A reception robot stands on a black, closed column. A raised, gold-coloured plate is wanted on the back of that column, to look like leg armour. Heights are from the floor, and y runs rearward from the column's axis.

- The column's surface is a rounded oblong. Half its width and its rearward depth are 194 and 181 mm at height 400, 185 and 172 mm at 510, 185 and 168 mm at 655, and 177 and 160 mm at 705.
- It must follow that surface, and is fixed to it for good.
- The base cover meets the column at about height 428; a skirt starts at 733. Stay between them.
- Side plates end at about y = 92 at height 430, and at about y = 80 at 684; some black must show between.
- It carries no load but knocks from luggage and cleaning.
- Indoors; 100 a year; no steel moulds.

The part is a large, gently curved skin with no load, so I form it from ABS sheet and rout the edges. A mould for forming is cheap enough for 100 a year.

- It is 5 mm thick, so it reads as a separate plate on the column, and it lies on a 0.2 mm bond line.
- It runs from height 430 to 684. That leaves 2 mm above the base cover and 49 mm of black below the skirt.
- Its sides end on the plane y = 112, about 20 mm behind the side plates at its foot and 32 mm at its top. Everything behind that plane faces rearward, so the sheet lifts straight off its mould.
- A V is cut from the top edge, about 141 mm wide there and 78 mm deep, with a 24 mm radius at its foot. It divides the plate visually into two legs.

The plate is painted before it is bonded on.

CAD program (build123d, mm):

```python
"""Rear leg plate."""

import functools
import math
from bisect import bisect
from itertools import accumulate
from build123d import *

SKINS = {
    "base": [(-40, -296, 296, -296, 296, 2, 2, 0), (110, -296, 296, -296, 296, 2, 2, 0), (240, -288, 288, -289, 287, 2, 2, 10),
             (345, -277, 277, -284, 274, 2, 2, 68), (366, -272, 272, -281, 268, 2, 2, 77), (382, -262, 262, -276, 257, 2, 2, 87),
             (404, -244, 244, -265, 238, 2.1, 2.05, 103), (414, -229, 229, -245, 221, 2.3, 2.1, 103), (428, -195, 195, -186, 184, 2.9, 2.2, 87),
             (452, -140, 140, -130, 130, 2.8, 2.2, 55), (476, -85, 85, -80, 80, 2.4, 2.1, 0)],
    "column": [(210, -197, 197, -187, 184, 3, 2.2, 0), (400, -194, 194, -184, 181, 3, 2.2, 0), (510, -185, 185, -176, 172, 3, 2.2, 0),
               (655, -185, 185, -169, 168, 3, 2.2, 0), (705, -177, 177, -165, 160, 2.9, 2.2, 0), (745, -165, 165, -160, 150, 2.8, 2.2, 0),
               (788, -149, 149, -151, 138, 2.8, 2.2, 0), (826, -129, 129, -134, 124, 2.8, 2.2, 0), (880, -97, 97, -104, 97, 2.8, 2.2, 0)],
    "torso": [(760, -131, 131, -136, 126, 2.8, 2.2, 0), (856, -131, 131, -137, 126, 2.8, 2.2, 0), (882, -138, 138, -157, 128, 3, 2.2, 0),
              (915, -154, 154, -171, 131, 3.6, 2.2, 0), (960, -176, 176, -171, 135, 5, 2.2, 0), (1025, -187, 187, -162, 139, 7, 2.3, 0),
              (1120, -188, 188, -152, 140, 7.5, 2.3, 0), (1215, -188, 188, -140, 133, 7.5, 2.3, 0), (1262, -186, 186, -125, 118, 7, 2.3, 0),
              (1292, -177, 177, -96, 96, 6, 2.3, 3), (1310, -152, 152, -68, 73, 4, 2.2, 7), (1322, -100, 100, -47, 56, 2.6, 2.1, 7),
              (1338, -30, 30, -18, 22, 2, 2, 0)],
    "helmet": [(1354, -54, 54, -88, 40, 3, 2.6, 0), (1362, -72, 72, -104, 66, 3.2, 2.6, 0), (1385, -87, 87, -111, 92, 3, 2.5, 0),
               (1420, -100, 100, -114, 112, 2.6, 2.3, 0), (1470, -106, 106, -116, 122, 2.4, 2.2, 0), (1512, -104, 104, -117, 120, 2.4, 2.2, 0),
               (1546, -96, 96, -105, 109, 2.3, 2.2, 0), (1571, -77, 77, -83, 88, 2.2, 2.1, 0), (1587, -47, 47, -52, 56, 2.1, 2, 0),
               (1593, -14, 14, -16, 16, 2, 2, 0)],
    "upper arm": [(988, 238, 332, -45, 45, 2.6, 2.6, 0), (1080, 221, 335, -52, 52, 2.6, 2.6, 0), (1165, 214, 330, -54, 54, 2.8, 2.8, 0),
                  (1200, 215, 319, -47, 47, 3.2, 3.2, 0), (1238, 215, 312, -45, 45, 3.5, 3.5, 0), (1262, 223, 301, -44, 44, 3.5, 3.5, 0),
                  (1274, 238, 286, -39, 39, 3.2, 3.2, 0), (1279, 252, 272, -26, 26, 2.6, 2.6, 0)],
    "forearm": [(660, 205, 372, -71, 71, 2.5, 2.5, 0), (745, 211, 367, -68, 68, 2.5, 2.5, 0), (860, 223, 356, -60, 60, 2.5, 2.5, 0),
                (945, 234, 344, -51, 51, 2.5, 2.5, 0)],
}
RING_STEP = {"base": 10, "column": 22, "torso": 16, "helmet": 14, "upper arm": 12, "forearm": 40}
SCOOP_HALF, SCOOP_Z, SCOOP_DEPTH = 62, (112, 286), (2.5, 7)  # shallow scoop in the base's front: degrees, heights, depth at middle and ends
SCOOP_LEDGE = 5  # it is so much deeper in its upper corners, under a crisp ledge
GLUE = 0.2
PLATE_T = 5
REAR_PLATE = [(-90, 710), (0, 590, 24), (90, 710)]  # cut from its top
REAR_PLATE_Y, REAR_PLATE_Z = 112, (430, 684)
CUT, KEEP = Mode.SUBTRACT, Mode.INTERSECT


def sin(a):
    return math.sin(math.radians(a))


def cos(a):
    return math.cos(math.radians(a))


def ease(v, a, b):
    t = min(max((v - a) / (b - a), 0), 1)
    return t * t * (3 - 2 * t)


@functools.cache
def row_curve(name):
    """Distance along a skin's rows, and slopes for curves through them that never overshoot."""
    rows = SKINS[name]
    steps = [math.hypot(b[0] - a[0], max(abs(v - u) for u, v in zip(a[1:5], b[1:5]))) for a, b in zip(rows, rows[1:])]
    rates = [[(v - u) / h for u, v in zip(a, b)] for a, b, h in zip(rows, rows[1:], steps)]
    slopes = [rates[0], *([2 * p * q / (p + q) if p * q > 0 else 0 for p, q in zip(a, b)] for a, b in zip(rates, rates[1:])), rates[-1]]
    return [0, *accumulate(steps)], slopes


def skin_point(name, s, bearing):
    """The skin at distance s along its rows; bearing 0 is the front, 90 the left side."""
    rows, (run, slopes) = SKINS[name], row_curve(name)
    k = min(max(bisect(run, s) - 1, 0), len(rows) - 2)
    h = run[k + 1] - run[k]
    t = (s - run[k]) / h
    z, x0, x1, y0, y1, p, q, dip = [(1 + 2 * t) * (1 - t) ** 2 * a + t * (1 - t) ** 2 * h * m + t * t * (3 - 2 * t) * b + t * t * (t - 1) * h * n
                                     for a, b, m, n in zip(rows[k], rows[k + 1], slopes[k], slopes[k + 1])]
    u, v, r = sin(bearing), -cos(bearing), 1.2
    for _ in range(8):
        a, b = abs(r * u) ** p, abs(r * v) ** q
        r -= r * (a + b - 1) / (p * a + q * b)
    z -= dip * min(v, 0) ** 2
    if name == "base":
        off = abs((bearing + 180) % 360 - 180)
        top = SCOOP_Z[1] - 34 * (1 - ease(off, 0, SCOOP_HALF + 15))
        depth = SCOOP_DEPTH[0] + (SCOOP_DEPTH[1] - SCOOP_DEPTH[0]) * ease(off, 15, SCOOP_HALF - 5) + SCOOP_LEDGE * ease(off, 35, SCOOP_HALF - 5) * ease(z, 170, 245)
        r -= depth / x1 * ease(off, SCOOP_HALF + 2, SCOOP_HALF - 4) * ease(z, SCOOP_Z[0] - 2, SCOOP_Z[0] + 14) * ease(z, top + 6, top - 12)
    return Vector((x0 + x1) / 2 + r * u * (x1 - x0) / 2, r * v * (y1 if v > 0 else -y0), z)


@functools.cache
def skin_net(name):
    """Rings of points and outward normals, at even steps."""
    length = row_curve(name)[0][-1]
    count, around = round(length / RING_STEP[name]), {"base": 100, "torso": 64}.get(name, 36)
    net = []
    for s in (length * i / count for i in range(count + 1)):
        net.append([])
        for b in (180 + 360 * (j + 0.5) / around for j in range(around)):
            along = skin_point(name, min(s + 3, length), b) - skin_point(name, max(s - 3, 0), b)
            across = skin_point(name, s, b + 1) - skin_point(name, s, b - 1)
            net[-1].append((skin_point(name, s, b), across.cross(along).normalized()))
    return net


@functools.cache
def lofted(name, out=0):
    """The solid inside a skin, its surface moved outward by out."""
    net, wires = skin_net(name), []
    for ring in net:
        points = [p + n * out for p, n in ring]
        if ring is net[0] or ring is net[-1]:  # the end rings stay flat
            points = [Vector(p.X, p.Y, sum(q.Z for q in points) / len(points)) for p in points]
        wires.append(Wire([Edge.make_spline(points, periodic=True, parameters=list(range(len(points) + 1)))]))
    return Solid.make_loft(wires)


def outline(points):
    """A face through corners (x, y) or (x, y, radius)."""
    at, bends = [Vector(*p[:2]) for p in points], []
    for k, p in enumerate(points):
        a, b = (at[k - 1] - at[k]).normalized(), (at[(k + 1) % len(at)] - at[k]).normalized()
        half, r = math.acos(max(-1, min(1, a.dot(b)))) / 2, p[2] if len(p) > 2 else 0
        bends.append((at[k] + a * r / math.tan(half), at[k] + (a + b).normalized() * r * (1 / math.sin(half) - 1), at[k] + b * r / math.tan(half)) if r else (at[k],) * 3)
    edges = []
    for (a, m, b), (c, _, _) in zip(bends, bends[1:] + bends[:1]):
        if (a - b).length > 1e-6:
            edges.append(Edge.make_three_point_arc(a, m, b))
        if (b - c).length > 1e-6:
            edges.append(Edge.make_line(b, c))
    face = Face(Wire(edges))
    return face if face.normal_at().Z > 0 else -face


def prism(face, plane=Plane.XZ, start=-500, end=500):
    return Solid.extrude(plane.offset(start) * face, plane.z_dir * (end - start))


def block(x0, x1, y0, y1, z0, z1):
    return Solid.make_box(abs(x1 - x0), abs(y1 - y0), abs(z1 - z0), Plane((min(x0, x1), min(y0, y1), min(z0, z1))))


skin = "column"
inner = GLUE
outer = GLUE + PLATE_T
region = block(-300, 300, REAR_PLATE_Y, 300, *REAR_PLATE_Z) - prism(outline(REAR_PLATE))
place = Location()

with BuildPart() as part:
    add(place * lofted(skin, outer))
    add(region, mode=KEEP)
    add(place * lofted(skin, inner), mode=CUT)

result = part.part
```
